A drone's arm is a tube that is held between two flat plates of the hull. This part joins the tube to the plates. Datum: the part's inner end on the tube axis, x outward, z up.

- The plates' inner faces lie at z = ±22. Each plate is 2.28 mm thick and has four 4.5 mm holes for M4 at x = 8 and 52, y = ±22, with a 40 × 24 mm slot between them. The plates are bonded to the part as well as screwed.
- The tube is carbon, 40 mm outside and 37 mm inside, and comes in from the outer end. It may not be drilled.
- Two 5 mm wires and a 3 mm lead leave the tube through the inner end.
- Rotor thrust: 216 N upward at x = 915.
- Outdoor use, −20 to 50 °C.
- 900 a year.

The moment at mid-length is 216 N × 0.885 m = 191 N·m. The plates take it as a couple 44 mm apart, 4.3 kN each, or about 1.1 kN for each of a plate's four screws. An M4 that clamps with 3 kN holds only about 0.5 kN by friction and would slip in its 4.5 mm hole, so the bond between block and plate has to carry the shear. It has about 2,100 mm² round the plate's slot, which makes 2 MPa, little for an epoxy. The screws clamp it.

The section is the same all along, so I saw 60 mm lengths from a 6061 extrusion and only bore and tap them. The block is 54 mm wide at top and bottom, where the threads need metal, and 45 mm at the waist.

The tube can't be drilled, so it is bonded. A 40.2 mm bore leaves 0.1 mm for adhesive all round and runs 58 mm deep. The last 2 mm stay at 37 mm: they stop the tube and let the wires pass without a step. A 0.5 mm chamfer leads the tube in. The M4 threads are 9.5 mm deep and pass beside the bore.

CAD program (CadQuery, mm):

```python
"""Root block."""

import math
import cadquery as cq

TUBE_D, TUBE_WALL = 40, 1.5
M4 = 4
PITCH = {3: 0.5, 4: 0.7, 5: 0.8, 6: 1}
LEAD = 0.5  # lead-in chamfers
PLATE_GAP = 44
BLOCK_L = 60
BLOCK_W = 54
BLOCK_EAR = 15
BLOCK_WAIST = 22.5
BLOCK_BORE, BLOCK_STOP = 40.2, 2  # bond line 0.1
BLOCK_SCREWS = [(x, y) for x in (8, 52) for y in (-22, 22)]
BLOCK_THREAD = 9.5
EDGE_R = 1.5  # outer corners of the ears
WAIST_R = BLOCK_W / 2 - EDGE_R - BLOCK_WAIST  # runs straight into the ear's corner


def tapped(plane, places, d, depth):
    """Blind threads, with the tap drill's run-on and point."""
    core, run = (d - PITCH[d]) / 2, depth + 2 * PITCH[d]
    hole = (
        cq.Workplane("XZ")
        .polyline([
            (0, 0), (d / 2, 0), (d / 2, -depth), (core, -depth), (core, -run),
            (0, -run - core / math.tan(math.radians(59))),
        ])
        .close()
        .revolve(360, (0, 0, 0), (0, 1, 0))
        .val()
    )
    return cq.Workplane(plane).pushPoints(places).eachpoint(lambda at: hole.moved(at))


def block_section():
    """The outline across the block, with a waist between the ears."""
    top, waist = PLATE_GAP / 2, PLATE_GAP / 2 - BLOCK_EAR
    return (
        cq.Workplane("YZ")
        .moveTo(0, top)
        .lineTo(BLOCK_W / 2 - EDGE_R, top)
        .tangentArcPoint((EDGE_R, -EDGE_R))
        .lineTo(BLOCK_W / 2, waist + EDGE_R)
        .tangentArcPoint((-EDGE_R, -EDGE_R))
        .tangentArcPoint((-WAIST_R, -WAIST_R))
        .lineTo(BLOCK_WAIST, -waist + WAIST_R)
        .tangentArcPoint((WAIST_R, -WAIST_R))
        .tangentArcPoint((EDGE_R, -EDGE_R))
        .lineTo(BLOCK_W / 2, -top + EDGE_R)
        .tangentArcPoint((-EDGE_R, -EDGE_R))
        .lineTo(0, -top)
        .mirrorY()
    )


# the tube's bore, with its stop and lead-in
stop_r, bore_r = TUBE_D / 2 - TUBE_WALL, BLOCK_BORE / 2
bore = (
    cq.Workplane("XY")
    .polyline([
        (0, 0), (0, stop_r), (BLOCK_STOP, stop_r), (BLOCK_STOP, bore_r),
        (BLOCK_L - LEAD, bore_r), (BLOCK_L, bore_r + LEAD), (BLOCK_L, 0),
    ])
    .close()
    .revolve(360, (0, 0, 0), (1, 0, 0))
)

block = block_section().extrude(BLOCK_L).cut(bore)
for side in (1, -1):
    plane = cq.Plane((0, 0, side * PLATE_GAP / 2), (1, 0, 0), (0, 0, side))
    block = block.cut(tapped(plane, BLOCK_SCREWS, M4, BLOCK_THREAD))

result = block
```
